This wall is one side of a drone's battery box, the side where the door latches. Datum: the middle of its lower edge, x positive toward the back.

The box is 234 mm long from the door to the back, and 159 mm high between its floor and the body plate above. The body plate can be slotted at x = 0 and ±90. Tapped blocks of 9.5 mm square bar lie inside, along both edges. Their M3 threads are at x = ±20.5 and ±79 below and ±82 above, 4.8 mm from the edge. The door closes against the front edge. Two latch strikes sit on the outside at heights of 46 and 109, each with two M2.5 screws 10 mm apart, 5 mm behind the front edge. Each strike takes up to 300 N.

The wall helps to hang the battery: allow 90 N on each upper screw.

Hanging loads lie in the plane of the wall, where thin sheet is strong. At an upper screw, 90 N on a 1.5 mm sheet is 90 / (3 × 1.5) = 20 MPa. At a latch strike, two screws share 300 N: 150 / (2.5 × 1.5) = 40 MPa. Carbon-epoxy of 1.5 mm carries both, so the wall is routed from that sheet and no edge needs folding.

It is a plain rectangle of 234 × 159 mm. Three tabs on the upper edge locate it in the body plate. They are 8 mm wide and 2.4 mm high, with 1.6 mm radii at their roots for the router's cutter. The lower edge is straight and stands on the floor, where the blocks hold it.

Six 3.2 mm holes serve the blocks and four of 2.7 mm the strikes. The strikes' holes keep 3.6 mm of laminate to the front edge.

The model, in CadQuery:

```python
"""Catch wall."""

import cadquery as cq

M25_CLEAR = 2.7
M3_CLEAR = 3.2
PANEL_T = 1.5
TAB_W = 8
TAB_H = 2.4
TAB_ROOT = 1.6
BOX_L = 234
BOX_H = 159
SIDE_TABS = (-90, 0, 90)
SIDE_SCREWS = (-79, -20.5, 20.5, 79)
HANGER_SCREWS = (-82, 82)  # the wall hangs by these from the body plate above
BLOCK = 9.525
CATCHES_Z = (46, 109)
KEEPER_X = 5
KEEPER_SCREWS = 10
SIDES = (-1, 1)
KEEPER_HOLES = [(KEEPER_X - BOX_L / 2, z + s * KEEPER_SCREWS / 2) for z in CATCHES_Z for s in SIDES]


# A panel that stands on y = 0, with tabs on the upper edge
panel = cq.Workplane("XY").box(BOX_L, BOX_H, PANEL_T, centered=(True, False, False))
tabs = (
    cq.Workplane("XY")
    .pushPoints([(x, BOX_H + TAB_H / 2) for x in SIDE_TABS])
    .rect(TAB_W, TAB_H)
    .extrude(PANEL_T)
)
tab_roots = cq.selectors.BoxSelector(
    (SIDE_TABS[0] - TAB_W, BOX_H - 0.1, 0),
    (SIDE_TABS[-1] + TAB_W, BOX_H + 0.1, PANEL_T),
)

result = (
    panel.union(tabs)
    .edges("|Z")
    .edges(tab_roots)
    .fillet(TAB_ROOT)
    .faces(">Z")
    .workplane(origin=(0, 0, 0))
    .pushPoints([(x, BLOCK / 2) for x in SIDE_SCREWS] + [(x, BOX_H - BLOCK / 2) for x in HANGER_SCREWS])
    .hole(M3_CLEAR)
    .faces(">Z")
    .workplane(origin=(0, 0, 0))
    .pushPoints(KEEPER_HOLES)
    .hole(M25_CLEAR)
)
```
